- Four of these hang a drone's spray tank on two steel cross tubes, 1,600 a year.
- Datum: the cross tube's axis. The tube is 15.88 mm in diameter and welded in at both ends, so nothing can be threaded onto it.
- The tank comes up from below. Its mounting face looks down, 0.4 mm under the level of the axis, with an M5 thread 38.3 mm inboard.
- Moulding and welding scatter that distance by up to 1.5 mm either way.
- The face lies in a pocket 38 mm long along the tube, whose end wall is 50 mm inboard of the axis.
- Hard landing: 680 N down at the M5 thread.
- Spray and washing.

Since the tube is closed at both ends, the clamp is split. This is the lower half, which comes up with the tank; a strap closes it from above with two M3 screws, 14.5 mm either side of the axis.

It is milled from 6061 and anodised, 14 mm wide. A flat tab runs inboard under the tank's face. The 680 N acts 23.8 mm from the inner screw's hole, where 11 mm of width is left. At 8 mm thick the tab has 680 × 23.8 / 117 mm³ = 138 MPa, against some 240 MPa of yield. At 6 mm it would have 245 MPa and bend.

The M5 hole is a slot, 8.5 x 5.5 mm, lying across the tube, which takes up the scatter. The joint face stops 0.4 mm short of the axis, so that the screws grip the tube before the halves meet.

The part in CadQuery (millimetres):

```python
"""Tank clamp."""

import math
import cadquery as cq

CLEAR = {3: 3.4, 4: 4.5, 5: 5.5}  # clearance holes
DECK_Z = 238
LEDGE_Z = -44
TANK_BOLT_X = 132
LEG_LEAN = 20
LEG_TOP_X = 110
LEG_TOP_Z = 360
CROSS_D = 15.875
TANK_CLAMP_W = 14
TANK_CLAMP_SPLIT = 0.4
TANK_CLAMP_RING_R = 11
TANK_CLAMP_SCREW_X = 14.5
TAB_T = 8
CROSS_Z = DECK_Z + LEDGE_Z + TANK_CLAMP_SPLIT
CROSS_X = LEG_TOP_X + (LEG_TOP_Z - CROSS_Z) * math.tan(math.radians(LEG_LEAN))


def clamp_half(inboard, thick):
    """Half a ring under the cross tube with a flat each side; the tube runs along z."""
    top = -TANK_CLAMP_SPLIT
    bottom = top - thick
    outboard = TANK_CLAMP_SCREW_X + 4
    corner_x = math.sqrt(TANK_CLAMP_RING_R**2 - bottom**2)
    tube = cq.Workplane("XY").circle(CROSS_D / 2).extrude(TANK_CLAMP_W, both=True)
    return (
        cq.Workplane("XY")
        .moveTo(inboard, top)
        .lineTo(outboard, top)
        .lineTo(outboard, bottom)
        .lineTo(corner_x, bottom)
        .threePointArc((0, -TANK_CLAMP_RING_R), (-corner_x, bottom))
        .lineTo(inboard, bottom)
        .close()
        .extrude(TANK_CLAMP_W / 2, both=True)
        # the re-entrant corners, which an end mill leaves round
        .edges("|Z")
        .edges(
            cq.selectors.BoxSelector(
                (-corner_x - 1, bottom - 0.1, -1), (corner_x + 1, bottom + 0.1, 1)
            )
        )
        .fillet(2.1)
        .cut(tube)
    )


TAB_BOLT_X, TAB_SLOT_L = TANK_BOLT_X - CROSS_X, 8.5

screws = (
    cq.Workplane("XZ")
    .pushPoints([(-TANK_CLAMP_SCREW_X, 0), (TANK_CLAMP_SCREW_X, 0)])
    .circle(3 / 2)
    .extrude(10)
)
# takes up the scatter of the moulded tank and the welded skids
slot = cq.Workplane("XZ").center(TAB_BOLT_X, 0).slot2D(TAB_SLOT_L, CLEAR[5]).extrude(10)

clamp = clamp_half(TAB_BOLT_X - 7, TAB_T).cut(screws).cut(slot)

result = clamp
```
